At the end of a robot forearm, this part carries a tilting cradle 21 mm wide and the micro servo that tilts it; measure from the pitch axis and the mid-plane, with left and right as seen from the front. The forearm's hub faces it 35 mm behind the axis, with four M2 threads on a 16 mm circle and a 12 mm cable bush standing 2 mm proud, and passes on up to 2.5 N m of roll torque. The servo (case 22.5 × 12.2 mm, two M2 screws 28 mm apart, shaft on the pitch axis and 5.5 mm ahead of the case's middle) mounts from outside 19 mm to the right, a 3 × 8 × 3 mm flanged bearing sits 19 mm to the left, the cradle's load swings back to 22 mm behind the axis, and a 5 mm hose has to be held beside the cradle on the left. The servo's lead is tied down on top of the right cheek.

Two supports 38 mm apart and a back plate fold out of one blank: 2 mm 5052-H32, laser-cut, with a bend for each cheek and a third for a short roof. The roof's edge stays 25.5 mm behind the axis, 3.5 mm clear of the swinging load.

The back plate is centred by its 12.2 mm hole on the cable bush. Its four M2 screws then only clamp and carry torque, 2.5 / (4 × 0.008) = 78 N each at stall.

The cheeks are 24 mm high, which leaves 5.7 mm below the servo's 23.4 × 12.6 mm window and at least 4.2 mm above it, except at the three tie holes: there 1.5 mm remain between window and hole and 1.8 mm between hole and edge, 3.3 mm in all. The left cheek's bearing seat is reamed to 8.02 mm and countersunk from outside. The bearing is bonded there, as thin sheet holds no press fit, and its flange stops on the outer face.

Between cheek and cradle 6.5 mm remain, enough for the 5 mm hose. Two holes in the left cheek take its tie. The tie of the servo's lead goes through the middle one of the three holes near the right cheek's top edge.

The part in build123d (millimetres):

```python
"""Fork."""

from math import cos, radians, sin
from build123d import *

T = 2
BEND_R = T  # the least that 5052-H32 bears
BEND = BEND_R + T
M2, M3, M4 = 2, 3, 4
CLEAR = {M2: 2.2, M3: 3.4, M4: 4.2}
TIE_HOLE = 2.4
TIE_SPAN = 5.2
LEAD_IN = 0.3
SEAM = 0.6  # between a roof and the walls beside it
RING_BOND = 0.02
MICRO_L = 22.5
MICRO_NOSE = 5.75
MICRO_MID = MICRO_L / 2 - MICRO_NOSE
MICRO_HOLES = [(0, MICRO_MID + y) for y in (-14, 14)]
MICRO_WINDOW, WINDOW_R = (12.6, 23.4), 1.2
ELBOW_BEARING = (4, 11, 4, 12.5, 1)  # F694
LINK_BEARING = (3, 8, 4, 9.5, 0.9)  # F693
PIVOT_BEARING = (3, 8, 3, 9.2, 0.6)  # MF83, at the wrist
ROLL_BEARING = (8, 14, 4, 15.6, 0.8)  # MF148
ELBOW_SEAT, LINK_SEAT, PIVOT_SEAT, ROLL_SEAT = [size[1] + RING_BOND for size in (ELBOW_BEARING, LINK_BEARING, PIVOT_BEARING, ROLL_BEARING)]
FORK_W, FORK_H, FORK_FRONT, FORK_BACK, FORK_BRIDGE_Y = 38, 24, -11.5, 35, 25.5
FORK_HOLES = [(y, 9) for y in (-3, 1.5, 6)]
FORK_EYE_D, FORK_EYE = 4.4, (27.5, 5)
FORK_TIE = (-7, 5.5)  # y, z: holds the hose on the left cheek, beside the cradle's swing
FORK_HUB_BORE = 12
FORK_HUB_PCD = 16
X, Y, Z = Vector(1, 0, 0), Vector(0, 1, 0), Vector(0, 0, 1)
ON_FLOOR = (Align.CENTER, Align.CENTER, Align.MIN)


def polar(radius, angle):
    return radius * cos(radians(angle)), radius * sin(radians(angle))


def circle_of(diameter, start=45):
    return [polar(diameter / 2, start + 90 * k) for k in range(4)]


def mirrored(*half):
    """A whole outline from the corners of its right half."""
    return [*half, *[(-c[0], *c[1:]) for c in reversed(half)]]


def outline(*corners, mode=Mode.ADD):
    """A polygon in the open sketch; a corner (u, v, radius) is rounded."""
    with BuildSketch(mode=Mode.PRIVATE) as shape:
        Polygon(*[c[:2] for c in corners], align=None)
        for u, v, *radius in corners:
            if radius:
                fillet(shape.vertices().sort_by_distance((u, v))[0], radius[0])
    add(shape.sketch, mode=mode)


def holes(diameter, places):
    with Locations(*places):
        Circle(diameter / 2, mode=Mode.SUBTRACT)


def bend(middle, first, second, length):
    """The square bend between the faces that look along first and second, about middle."""
    with BuildSketch(Plane(middle, x_dir=first, z_dir=first.cross(second)), mode=Mode.PRIVATE) as section:
        Circle(BEND)
        Circle(BEND_R, mode=Mode.SUBTRACT)
        Rectangle(BEND, BEND, align=Align.MIN, mode=Mode.INTERSECT)
    extrude(section.sketch, amount=length / 2, both=True)


def wall_plane(side, width):
    """The inner face of the left (-1) or right (1) wall of a channel; sketches are in y, z."""
    return Plane.YZ.offset(side * (width / 2 - T))


def lead_in(diameter, mouth, inward):
    """The countersink at the mouth of a reamed seat."""
    with Locations(Plane(mouth, z_dir=inward)):
        Cone(diameter / 2 + LEAD_IN, diameter / 2, LEAD_IN, align=ON_FLOOR, mode=Mode.SUBTRACT)


half, root, top = FORK_W / 2 - BEND, FORK_BACK - BEND, FORK_H / 2
eave = top - BEND
roof, corner = half - 0.5, eave - 0.5
with BuildPart() as fork:
    with BuildSketch(Plane.XZ.offset(-FORK_BACK)):
        outline(*mirrored((half, -top), (half, corner), (roof, corner), (roof, eave)))
        holes(FORK_HUB_BORE + 0.2, [(0, 0)])
        holes(CLEAR[M2], circle_of(FORK_HUB_PCD))
    extrude(amount=T)
    bend((0, root, eave), Y, Z, 2 * roof)
    with BuildSketch(Plane.XY.offset(top - T)):
        edge = FORK_W / 2 - T - SEAM
        outline(*mirrored((roof, root), (roof, root - 0.5), (edge, root - 1.5, 0.5), (edge, FORK_BRIDGE_Y, 0.5),
                          (2.7, FORK_BRIDGE_Y, 0.5), (2.2, FORK_BRIDGE_Y + 3.5, 1)))
    extrude(amount=T)
    for side in (-1, 1):
        bend((side * half, root, (corner - top) / 2), Y, side * X, corner + top)
        with BuildSketch(wall_plane(side, FORK_W)):
            outline((root, -top), (root, top, 1), (FORK_BRIDGE_Y, top, 0.5), (FORK_BRIDGE_Y - 0.5, top - 1.5, 0.5), (12.5, top - 1.5, 0.5), (11, top, 0.5),
                    (FORK_FRONT + 4, top, 1), (FORK_FRONT, top - 4, 1), (FORK_FRONT, 4 - top, 1), (FORK_FRONT + 4, -top, 1))
            holes(TIE_HOLE, FORK_HOLES)
            holes(FORK_EYE_D, [FORK_EYE])
            if side > 0:  # micro servo, 23.4 x 12.6 window and two M2 at 28
                with Locations((MICRO_MID, 0)):
                    RectangleRounded(*reversed(MICRO_WINDOW), WINDOW_R, mode=Mode.SUBTRACT)
                holes(CLEAR[M2], [(y, x) for x, y in MICRO_HOLES])
            else:
                holes(PIVOT_SEAT, [(0, 0)])
                holes(TIE_HOLE, [(FORK_TIE[0], FORK_TIE[1] + way * TIE_SPAN / 2) for way in (-1, 1)])
        extrude(amount=side * T)
    lead_in(PIVOT_SEAT, (-FORK_W / 2, 0, 0), X)

result = fork.part
```
